This part closes the side of a small robot's torso and holds the servo that swings the arm. One shape should serve left and right; we build two a year.

Measure from the servo's output axis, which rises 7° outward.

- Servo, inside: case 21 mm wide, from 10.5 mm above to 30.5 mm below the axis. Pilots for 2 mm tapping screws lie ±8.5 mm across, 8.5 mm above and 28.5 mm below. Its 16 mm horn points outward.
- Outside: a 30 mm steel race lies round the horn, under a turning ring. Nothing may stand proud beneath it.
- Front and rear frames: M2 threads ±13.6 mm across, 13 and 28.5 mm below.
- Deck: level, its underside 15 mm above the point where the axis leaves the torso. One M2 screw comes down 11 mm inboard of that point and 2.5 mm behind the axis.

The arm can tilt the joint with 1.37 N m.

The plate has to back the race and hold the servo at once, with a level flange for the deck. Folded 2 mm aluminium 5052-H32 does all three. Because the plate leans 7°, the flange is bent 83° rather than 90°.

A 17 mm hole clears the horn by 0.5 mm all round. It lies close to the bend, so it is drilled after folding, as are the other holes. The four case holes are countersunk 0.2 mm deeper than the screw heads need, which keeps the heads off the race.

The flange has two M2 threads, 2.5 mm either side of the middle. Only one is used, but with both the same plate fits left and right.

The bend starts 11.6 mm above the axis, so the top 3.4 mm of the race has no sheet behind it. I accept that, as the deck's height fixes the bend.

The model, in OpenSCAD:

```openscad
// Side plate. Its origin is on the shoulder's pitch axis, y up, z into the torso.

$fn = 96;
eps = 0.01;

MEDIUM = 2;
M2 = 2;
M2_CLEAR = 2.2;
M2_HEAD = 4.5;
// moulded pilots for 2 mm tapping screws in the corners of both faces
CASE_NEAR = 8.5;
CASE_FAR = 28.5;
CASE_SIDE = 8.5;
HUB_D = 16;
RACE_SINK = 0.2; // the case screws under the race lie this far below the sheet's face
HUB_CLEAR_R = HUB_D / 2 + 0.5;
CASE_HOLES = [for (a = [-CASE_NEAR, CASE_FAR], b = [-CASE_SIDE, CASE_SIDE]) [a, b]];
// where the pitch axis leaves the side plate, rising outward
SHOULDER_X = 40;
SHOULDER_Z = 93;
SHOULDER_TILT = 7;
SIDE_W = 37;
SIDE_DOWN = 34;
SIDE_FLANGE = [28, 10];
SIDE_SCREW_Y = 13.6;
SIDE_SCREW_DOWN = [13, 28.5];
DECK_Z = 110;
DECK_SCREW = [29, 2.5];

angle = 90 - SHOULDER_TILT;
top = (DECK_Z - MEDIUM - SHOULDER_Z) / cos(SHOULDER_TILT) - 2 * MEDIUM * tan(angle / 2);
flange_x = SHOULDER_X - top * sin(SHOULDER_TILT) - 2 * MEDIUM * sin(angle);
w = SIDE_W / 2;
f = SIDE_FLANGE[0] / 2;

function pair(x, y) = [[-x, y], [x, y]];

function arc(r, a, t, steps = 32) =
    [for (i = [0:steps]) [r * sin(a * i / steps), 2 * t - r * cos(a * i / steps)]];

// A bend from the XY plane toward +y and up, with its inner radius equal to the sheet's thickness.
module fold(width, a, t) {
    outer = arc(2 * t, a, t);
    inner = arc(t, a, t);
    lap = eps * [cos(a), sin(a)]; // into the flange
    rotate([90, 0, 90])
        linear_extrude(width, center = true)
            polygon(concat(
                [[-eps, 0]],
                outer,
                [outer[len(outer) - 1] + lap, inner[len(inner) - 1] + lap],
                [for (i = [len(inner) - 1:-1:0]) inner[i]],
                [[-eps, t]]
            ));
}

// The plane of the flange, y away from the bend.
module on_flange() {
    translate([0, top, 2 * MEDIUM])
        rotate([angle, 0, 0])
            translate([0, 0, -2 * MEDIUM])
                children();
}

module tab(width, length, r = 1.5) {
    hull() {
        translate([-width / 2, 0]) square([width, length - r]);
        for (p = pair(width / 2 - r, length - r)) translate(p) circle(r);
    }
}

// Holes through one wall; a countersink lies on the plane's own face, the outside of a fold, and takes the head so far below it.
module drill(points, d, t, sunk = false, below = 0) {
    for (p = points) translate([p[0], p[1], -eps]) {
        cylinder(d = d, h = t + 2 * eps);
        if (sunk)
            cylinder(r1 = M2_HEAD / 2 + below + eps, r2 = d / 2, h = (M2_HEAD - d) / 2 + below + eps);
    }
}

module outline() {
    difference() {
        union() {
            hull() {
                for (p = pair(w - 2, -SIDE_DOWN + 2)) translate(p) circle(2);
                for (p = pair(w - 1, top - 1.5 - 1)) translate(p) circle(1);
            }
            translate([-f, 0]) square([2 * f, top]);
        }
        circle(HUB_CLEAR_R);
    }
}

difference() {
    union() {
        linear_extrude(MEDIUM) outline();
        translate([0, top, 0]) fold(SIDE_FLANGE[0], angle, MEDIUM);
        on_flange() linear_extrude(MEDIUM) tab(SIDE_FLANGE[0], SIDE_FLANGE[1]);
    }
    on_flange() drill(pair(DECK_SCREW[1], flange_x - DECK_SCREW[0]), M2, MEDIUM);
    drill([for (h = CASE_HOLES) [h[1], -h[0]]], M2_CLEAR, MEDIUM, sunk = true, below = RACE_SINK);
    drill([for (down = SIDE_SCREW_DOWN) for (p = pair(SIDE_SCREW_Y, -down)) p], M2_CLEAR, MEDIUM);
}
```
